In a welding robot's forearm this hollow shaft carries the roll drive, up to 50 N m at 1,720 rpm, from a gear wheel at the elbow to a reducer at the wrist, while a 33 mm shaft turns inside it at another speed. Measured from its rear end, the wheel's 45 mm bore covers 0 to 21, a roller bearing of 45 bore 21 to 37 and a 48 mm seal lip 39 to 47; the reducer's 45 mm input bore begins at 675 and is 31 deep, both hubs have 5 mm keyways, and a sealing ring of 40 × 4 goes into the rear end round the shaft inside. The casting leaves 54 mm near the seal, and 400 shafts are needed a year.

The torque is small for a tube this size: 50 N m in a 45/35 section gives 4.4 MPa. The bore and the seats set the sizes.

I take drawn C45 tube of 50 × 35 and leave it as drawn over most of its 705 mm. The bore clears the shaft inside by 1 mm all round. Only the ends are turned: seats of 45 with 0.015 of interference, ground for wheel, bearing and reducer, and a 48 mm land for the seal lip. The lip runs at up to 4.3 m/s, for which drawn C45 is too soft, so the land is induction-hardened to 55 HRC and then plunge-ground. The step from 45 to 48 is the bearing's shoulder.

The front seat is 30 long, 1 less than the reducer's bore, so the shaft stops on its shoulder. Each end has a keyway 5 wide, 3 deep and 14 long, which leaves 2 mm of wall under it. The rear one starts behind the sealing ring's counterbore, where the wall is still full. On a span of about 0.65 m the tube would whirl above 15,000 rpm.

The part in FreeCAD (millimetres):

```python
"""Outer shaft."""

import FreeCAD as App
import Part
from FreeCAD import Vector

FOREARM = 1250
EDGE = 0.5
SNUG = 0.015
J4_LONG = 75
J4_HUB = 22  # the J4 input's ground hub stands out behind its case, for a lip seal
OUTER_SEAL = (32, 40, 4)
KEY_WIDE, KEY_HIGH, KEY_DEEP = 5, 5, 3  # DIN 6885 A, with its depth in the shaft
KEY_LONG = 14
J4_OUT = -235  # from the wrist centre
OUTER_X = 243
OUTER_LONG = FOREARM + J4_OUT - J4_LONG - J4_HUB + 30 - OUTER_X
OUTER_STEPS = [(45 + SNUG, 37), (48, 50), (50, OUTER_LONG - 30), (45 + SNUG, OUTER_LONG)]
INNER_STEPS = [(OUTER_SEAL[1], OUTER_SEAL[2] + EDGE), (35, OUTER_LONG)]
OUTER_KEYS = (13, OUTER_LONG - 14)


def chamfered(steps, way):
    """(radius, z) along a stepped diameter, with its proud corners broken. way: 1 outside, -1 inside."""
    points, z0 = [], 0
    for k, (d, z1) in enumerate(steps):
        r = d / 2
        proud = [j not in range(len(steps)) or way * (d - steps[j][0]) > 2 * EDGE for j in (k - 1, k + 1)]
        points += [(r - way * EDGE, z0), (r, z0 + EDGE)] if proud[0] else [(r, z0)]
        points += [(r, z1 - EDGE), (r - way * EDGE, z1)] if proud[1] else [(r, z1)]
        z0 = z1
    return points


def turn(outer, inner):
    profile = chamfered(outer, 1) + chamfered(inner, -1)[::-1]
    points = [Vector(r, 0, z) for r, z in profile]
    face = Part.Face(Part.makePolygon(points + points[:1]))
    return face.revolve(Vector(0, 0, 0), Vector(0, 0, 1), 360)


def shaft_keyway(d, z):
    """The room for a round-ended key on the +x side of a shaft along z."""
    floor = round(d) / 2 - KEY_DEEP
    r = KEY_WIDE / 2
    low, high = z - KEY_LONG / 2, z + KEY_LONG / 2
    a, b = Vector(floor, r, low + r), Vector(floor, r, high - r)
    c, e = Vector(floor, -r, high - r), Vector(floor, -r, low + r)
    wire = Part.Wire([
        Part.LineSegment(a, b).toShape(),
        Part.Arc(b, Vector(floor, 0, high), c).toShape(),
        Part.LineSegment(c, e).toShape(),
        Part.Arc(e, Vector(floor, 0, low), a).toShape(),
    ])
    return Part.Face(wire).extrude(Vector(KEY_HIGH, 0, 0))


piece = turn(OUTER_STEPS, INNER_STEPS)
for z in OUTER_KEYS:
    piece = piece.cut(shaft_keyway(OUTER_STEPS[0][0], z))

result = piece
Part.show(result)
```
